The last axis of the robot is hollow, and its gears run in oil. This tube keeps the oil out of the hollow. It turns with the output, at up to 40 rpm, both ways.

Measure everything from the output face of the reducer's carrier, going inward. The carrier has a recess 74 mm across and 20 mm deep, then a bore of 70.2 mm. The tool flange closes the recess afterwards. A lip seal for a 70 mm shaft sits in the housing from 130 to 138 mm, with its lip at 130 to 132. It is pressed in last, over the tube's end. Nothing may stand beyond 143 mm. Inside hangs a fixed rotary feed-through 56 mm across, which must not be touched.

The joint at the carrier has to be oil-tight too, with an O-ring of 3 mm cord. We build 300 a year.

The seal fixes the outside at 70 mm and the feed-through needs more than 56 mm inside. A bore of 60 leaves 2 mm of air all round and a 5 mm wall.

I turn it from C45 tube and harden and grind the outside, because the lip rubs on one narrow band for the life of the machine.

At the carrier end a foot of 73.85 mm, 19.8 mm long, drops into the recess. The tool flange shuts it in, so it needs no screws. A groove 4 mm wide and 2.4 mm deep, 10 mm from the end, takes the O-ring and still leaves 4.5 mm of wall beneath.

The tube is 142 mm long. Its last 5 mm taper to 66 mm, at about 22°, so that it opens the lip instead of folding it. The taper starts at 137 mm, well past where the lip runs. Both mouths of the bore have 1.5 mm chamfers.

The part in build123d (millimetres):

```python
"""A6 cable tube."""

import math
from collections import namedtuple
from build123d import *

Bore = namedtuple("Bore", "plane d top floor clear lead", defaults=(0, 0))
Circle_of = namedtuple("Circle_of", "count pcd m length grip washer", defaults=(None,))
Stage = namedtuple("Stage", "module pinion wheel width motor_face hub pilot screws tube seal")
CUT = Mode.SUBTRACT
CENTRE = [(0, 0)]
PITCH = {2.5: 0.45, 3: 0.5, 4: 0.7, 5: 0.8, 6: 1, 8: 1.25, 10: 1.5, 12: 1.75, 16: 2, 24: 3}
POINT = math.tan(math.radians(20)) / 2  # a drill's point, a mm of diameter
PILOT_PLAY = 0.15
GROOVE = (4, 2.4)
SEAL_LEAD = {35: 1.5, 50: 1.8, 70: 2, 110: 2.7}  # DIN 3760: how far the cone at a shaft's end dips under the lip
STAGE6 = Stage(2, 30, 90, 18, 120, 112, 80, Circle_of(6, 97, 6, 20, 10), (70, 60, 142), (70, 85, 8))
TUBE_RING_AT = 10
TUBE_MOUTH = 1.5


def down(z, at=(0, 0), turn=0, on=Plane.XY):
    """The face at height z that looks against z."""
    return Plane(on.location * Pos(*at, z) * Rot(0, 0, turn) * Rot(180, 0, 0))


def revolved(profile, spots, on):
    """A profile of (radius, height), revolved about each spot."""
    solid = Solid.revolve(Face(Wire.make_polygon([(r, 0, z) for r, z in profile])), 360, Axis.Z)
    return [on.location * Pos(*spot) * solid for spot in spots]


def turned(profile, spots=CENTRE, on=Plane.XY, mode=Mode.ADD):
    add(revolved(profile, spots, on), mode=mode)


def bush(bore, outer, z0, z1, edge=0.0, mode=Mode.ADD):
    a, b = bore / 2, outer / 2
    turned([(a, z0 + edge), (a + edge, z0), (b - edge, z0), (b, z0 + edge), (b, z1 - edge), (b - edge, z1), (a + edge, z1), (a, z1 - edge)] if edge else [(a, z0), (b, z0), (b, z1), (a, z1)], mode=mode)


def pitch_of(holes):
    return holes.pitch or PITCH[holes.d]


def pilot_drill(holes):
    """Diameter and full depth of the drill that goes before a tap or a reamer."""
    if holes.kind.startswith("tap"):
        return round(holes.d - pitch_of(holes), 1), holes.depth + 3 * pitch_of(holes)
    return holes.d - 0.3, holes.depth + 0.6


def machine(features):
    """Cuts bores, faces and holes."""
    cutters = []
    for f in features:
        r = f.d / 2
        if isinstance(f, Bore):
            mouth = [(r, f.top - f.lead), (r + f.lead, f.top)] if f.lead else [(r, f.top)]
            cutters += revolved([(0, f.floor), (r, f.floor), *mouth, (0, f.top)], CENTRE, f.plane)
            continue
        profile = [(0, 0), (f.sink[0] / 2, 0), (f.sink[0] / 2, -f.sink[1]), (r, -f.sink[1])] if f.sink else [(0, 0), (r, 0)]
        if f.kind == "tap":
            d, depth = pilot_drill(f)
            profile += [(r, -f.depth), (d / 2, -f.depth), (d / 2, -depth), (0, -depth - POINT * d)]
        else:
            profile += [(r, -f.depth), (0, -f.depth - POINT * f.d * (f.kind == "ream"))]
        cutters += revolved(profile, f.spots, f.plane)
    add(cutters, mode=CUT)


def solid_of(profile):
    turned([(0, profile[0][1]), *profile, (0, profile[-1][1])])


def seal_cone(d, end):
    """The lead-in of 22 degrees over which a lip seal goes on."""
    return [(d / 2, end - 2.5 * SEAL_LEAD[d]), (d / 2 - SEAL_LEAD[d], end)]


def cable_tube_profile(stage):
    """Its foot carries an O-ring and is shut in between the reducer's carrier and the tool flange; the lip seal runs on its top."""
    r, long = stage.tube[0] / 2, stage.tube[2]
    foot = r + 2 - PILOT_PLAY / 2
    return [(foot, 0), (foot, 18.8), (foot - 0.5, 19.8), (r, 19.8), *seal_cone(stage.tube[0], long)]


def tube_groove(stage):
    return cable_tube_profile(stage)[0][0] - GROOVE[1], TUBE_RING_AT - GROOVE[0] / 2, TUBE_RING_AT + GROOVE[0] / 2


stage = STAGE6

root, *sides = tube_groove(stage)
with BuildPart() as part:
    solid_of(cable_tube_profile(stage))
    bush(2 * root, 2 * root + 10, *sides, mode=CUT)
    machine([Bore(Plane.XY, stage.tube[1], stage.tube[2], 0, lead=TUBE_MOUTH), Bore(down(0), stage.tube[1], 0, -5, lead=TUBE_MOUTH)])

result = part.part
```
